- Balls of 40 mm are pushed from a fixed elbow into a tube that tilts. This part bridges the gap on the outside of the bend.
- Datum: the tilt axis, measured along the elbow's outlet axis.
- Elbow: 43 mm bore, ends 3 mm before the datum. It offers a glue land from 38 to 22 mm before the datum, 20.5 mm off the outlet axis and facing away from it, in a slot 10.6 mm wide.
- Tube: 43.5 mm bore with a chamfered mouth, starts 9 mm past the datum when in line.
- The tube tilts 24° up and 36° down from that line. Right down, the gap grows to about 25 mm.
- The part may not leave the tube at any tilt, even when a ball is pushed back.
- It flexes with every aim, for years, indoors.
- 2,000 a year.

A spring strip follows the tilt down by itself, so no hinge is needed. With the tube up it stays straight: at 24° its tip stands about 15 mm in from the bore's wall, and the balls lift it as they pass. With 52 mm free, a modulus of 3,000 MPa and a section of 10 × 0.5³ / 12 = 0.104 mm⁴, that takes only 3 × 3,000 × 0.104 × 15 / 52³ = 0.1 N. It is stamped flat from 0.5 mm PET sheet, 10 mm wide to fit the slot.

The length comes from the worst tilt. From the glue land's rear end to the elbow's lip is 35 mm. Beyond the lip come the 25 mm gap and some overlap. At 68 mm, 8 to 9 mm still lie inside the tube with the head right down, so a ball pushed back can't snap the tip out.

With the head up, the flat strip misses that need. At 24° its end stands only 7 mm off the tube's axis, so a single ball pushed back meets it almost square and can fold it out of the tube. The strip must be formed with an outward curve of 80 mm radius over its free 52 mm. That carries the tip 52² / (2 × 80) = 17 mm outward, so that it lies on the bore's wall at 24° too. With the head right down, the curve adds 0.25 / 80 = 0.3% to the strain below.

PET slides well against the balls and stands the flexing. Even if all 36° fell within the 25 mm gap, the strain would be 0.25 × 0.63 / 25 = 0.6%.

On its land the strip's inner face stands 20.5 mm off the axis, so a centred ball clears it by 0.5 mm. The corners are rounded to 3 mm, so that they don't catch at the tube's mouth.

The part in FreeCAD (millimetres):

```python
"""Tongue, flat. Its glued end is at y = 0, 38 mm before the tilt axis, and y runs the way the balls go; z = 0 is the face away from them."""

import FreeCAD as App
import Part
from FreeCAD import Vector

TONGUE = (10, 68, 0.5)


def oblong(x0, x1, y0, y1, height, radius=0):
    (x0, x1), (y0, y1) = sorted((x0, x1)), sorted((y0, y1))
    box = Part.makeBox(x1 - x0, y1 - y0, height, Vector(x0, y0, 0))
    if radius:
        upright = [e for e in box.Edges if e.BoundBox.ZLength > height / 2]
        box = box.makeFillet(radius, upright)
    return box


tongue = oblong(-TONGUE[0] / 2, TONGUE[0] / 2, 0, TONGUE[1], TONGUE[2], 3)

result = tongue
Part.show(result)
```
